- Anchors the stake of a garden wind spinner: keeps it from turning and leaning in the soil, and stops it at the right depth.
- Datum: the stake's lower tip, z = 0, axis vertical. The stake is a stainless 304 tube, 8 mm outside, 0.5 mm wall.
- The soil's surface should end up about 84 mm above the tip.
- The buyer pushes on the tube, never on this part. Soil resists each point that enters with up to 10 N.
- A gust pushes sideways with 4 N, 618 mm above the tip. The buyer also screws an upper stake onto the tube, which tries to turn it.
- Wet soil all year.
- 3,000 a year.

A round tube has only a 4 mm radius to resist turning, so I put two legs 32 mm either side of it. One 2.5 mm stainless wire does it all: two bends at 6 mm centreline radius make a crossbar and two legs. Stainless stands the wet soil and welds to the 304 tube, with the crossbar laid across its side.

With the bar's centre 85 mm above the tip, its underside meets the soil at 84 mm and stops the stake. The legs reach 81 mm down from the bar's centre, so their points end 4 mm above the tip and the tube enters first. Their ends are chamfered 0.3 mm.

The soil's 10 N on one leg bends the bar at the tube: 10 × 32 / 1.53 mm³ = 209 MPa. That is about the yield of soft 304 beside the weld, so the part won't bear a foot, and the leg load needs a test.

The model, in FreeCAD:

```python
"""Fork. The origin is the middle of the crossbar's centreline, 85 mm above the stake's lower tip and 5.25 mm beside the tube's axis; z points up."""

import math

import FreeCAD as App
import Part
from FreeCAD import Vector

CHAMFER = 0.3
WIRE_D = 2.5
FORK_W = 64
FORK_H = 81
FORK_R = 6

x = FORK_W / 2
xc = x - FORK_R
d = FORK_R * math.sqrt(0.5)

path = Part.Wire([
    Part.LineSegment(Vector(-x, 0, -FORK_H), Vector(-x, 0, -FORK_R)).toShape(),
    Part.Arc(
        Vector(-x, 0, -FORK_R), Vector(-xc - d, 0, d - FORK_R), Vector(-xc, 0, 0)
    ).toShape(),
    Part.LineSegment(Vector(-xc, 0, 0), Vector(xc, 0, 0)).toShape(),
    Part.Arc(
        Vector(xc, 0, 0), Vector(xc + d, 0, d - FORK_R), Vector(x, 0, -FORK_R)
    ).toShape(),
    Part.LineSegment(Vector(x, 0, -FORK_R), Vector(x, 0, -FORK_H)).toShape(),
])

profile = Part.Wire([Part.makeCircle(WIRE_D / 2, Vector(-x, 0, -FORK_H), Vector(0, 0, 1))])
fork = path.makePipeShell([profile], True, False)
tips = [e for e in fork.Edges if e.CenterOfMass.z < -FORK_H + 0.01]
fork = fork.makeChamfer(CHAMFER, tips)

result = fork
Part.show(result)
```
